This part is the housing of a two-pole DC motor and the return path for its magnets' flux. Heights are from its rear end.

1. It holds two end plates 120.5 mm apart. Each has a spigot 48.46 mm in diameter and 4.5 mm long. The rear plate's shoulder reaches 50.4 mm across, the front one's 54 mm.
2. Each plate has a 2.5 mm radial dowel, 2 mm inside the housing's end and reaching radius 26.5 mm. Both are at the same angle and must fix the plates' rotation.
3. The magnets are 45.94 mm across and are bonded in from the front. They must stop at 19 mm and end at 99 mm.
4. A 2.5 x 6 mm dowel at 42.75 mm, 49 degrees anticlockwise from the plates' dowels seen from the front, must reach in to radius 21 mm.
5. Flux: 1.2 mWb per pole, half each way round.
6. Torque 2.9 N·m; outside diameter up to 60 mm; indoor air; 20,000 a year.

The flux makes this a steel part and sets its wall. I start from drawn low-carbon tube, 54 mm outside and 45 mm inside, so that little metal has to be turned away.

Boring to 46 mm from the front leaves a 0.5 mm shoulder at 19 mm, on which the magnets stop. The wall behind them is 4 mm. Over the 94.5 mm between the end seats it carries 0.6 mWb/(4 x 94.5 mm²) = 1.6 T; 3 mm would give 2.1 T and saturate.

Both ends are bored to 48.5 mm, 0.04 mm over the spigots. These seats run 13 mm deep, well past the spigots, because the ends carry little flux and can lose the weight.

A notch 2.6 mm wide and 3.6 mm deep in each end takes a plate's dowel, with a flared mouth to lead it in. The third dowel presses into a hole reamed to 2.49 mm through the wall. Paint protects the outside.

The part in FreeCAD (millimetres):

```python
"""Tube. Housing and flux return. Origin: centre of its rear end."""

from math import cos, radians, sin
import FreeCAD as App
import Part
from FreeCAD import Vector

BODY_D = 54
ENCODER_H = 18.5
BELL_H = 22.5
TUBE_L = 120.5
BELL_Z = ENCODER_H  # back of the rear bell
TUBE_Z = BELL_Z + BELL_H
LEAD_IN = 0.5
EDGE = 0.3
STOCK_BORE, TUBE_BORE = 45, 46  # bored out from the front, down to a shoulder for the magnets; the wall of 4 returns their flux at 1.6 T at most
SEAT_D, SEAT_DEPTH = 48.5, 13  # the seats run on past the spigots, to lighten the ends, where little flux passes
PIN_D, PIN_L = 2.5, 6  # solid dowels, ISO 2338 m6, that clock both end plates and the poles to the tube
PIN_HOLE_D = PIN_D - 0.01  # reamed for a press fit
PIN_ANGLE = 30
NOTCH_W, NOTCH_DEPTH = PIN_D + 0.1, 3.6
TILE_L = 40
CLIP_L = 40
CLIP_PIN_ANGLE = 79  # the third dowel, 49 degrees on from the plates' dowels
FORK_DEPTH = 5
SHEET_T = 0.5
PACKETS, PACKET_SHEETS = 5, 30  # of the armature's core; the magnets are centred on its middle
SHEETS = PACKETS * PACKET_SHEETS
CORE_L = SHEETS * SHEET_T
CORE_Z = 62.5
MID_CORE_Z = CORE_Z + CORE_L / 2


def polar(radius, angle, z=0):
    return Vector(radius * cos(radians(angle)), radius * sin(radians(angle)), z)


def profile(*points):
    """A half section of (radius, z) points, to be revolved about Z."""
    corners = [Vector(r, 0, z) for r, z in points]
    return Part.Face(Part.makePolygon(corners + corners[:1]))


MAGNET_Z = MID_CORE_Z - TILE_L
CLIP_Z = MID_CORE_Z - CLIP_L / 2
CLIP_PIN_Z = CLIP_Z + FORK_DEPTH - PIN_D / 2
TUBE_TURN = PIN_ANGLE - 90  # its notches lie on its own +y


def dowel_hole(radius, angle, z, depth):
    """A reamed hole from that place towards the axis; the dowel's own chamfer leads it in."""
    return Part.makeCylinder(PIN_HOLE_D / 2, depth + LEAD_IN, polar(radius + LEAD_IN, angle, z), polar(-1, angle))


out, stock, bore, seat = BODY_D / 2, STOCK_BORE / 2, TUBE_BORE / 2, SEAT_D / 2
end = [(seat, SEAT_DEPTH), (seat, EDGE), (seat + EDGE, 0), (out - EDGE, 0), (out, EDGE)]
shoulder = MAGNET_Z - TUBE_Z
tube = profile((bore, shoulder), (stock, shoulder), (stock, SEAT_DEPTH + seat - stock), *end,
               *[(r, TUBE_L - z) for r, z in reversed(end)],
               (bore, TUBE_L - SEAT_DEPTH - seat + bore)).revolve(Vector(0, 0, 0), Vector(0, 0, 1), 360)

# notches for the end plates' dowels, with a lead-in
w = NOTCH_W / 2
sides = Part.makePolygon([
    Vector(-w, 0, NOTCH_DEPTH - w),
    Vector(-w, 0, LEAD_IN),
    Vector(-w - 2 * LEAD_IN, 0, -LEAD_IN),
    Vector(w + 2 * LEAD_IN, 0, -LEAD_IN),
    Vector(w, 0, LEAD_IN),
    Vector(w, 0, NOTCH_DEPTH - w),
])
bottom = Part.Arc(Vector(w, 0, NOTCH_DEPTH - w), Vector(0, 0, NOTCH_DEPTH), Vector(-w, 0, NOTCH_DEPTH - w)).toShape()
notch = Part.Face(Part.Wire(sides.Edges + [bottom])).extrude(Vector(0, BODY_D, 0))
tube = tube.cut(notch)
tube = tube.cut(notch.mirror(Vector(0, 0, TUBE_L / 2), Vector(0, 0, 1)))

tube = tube.cut(dowel_hole(out, CLIP_PIN_ANGLE - TUBE_TURN, CLIP_PIN_Z - TUBE_Z, PIN_L))

result = tube
Part.show(result)
```
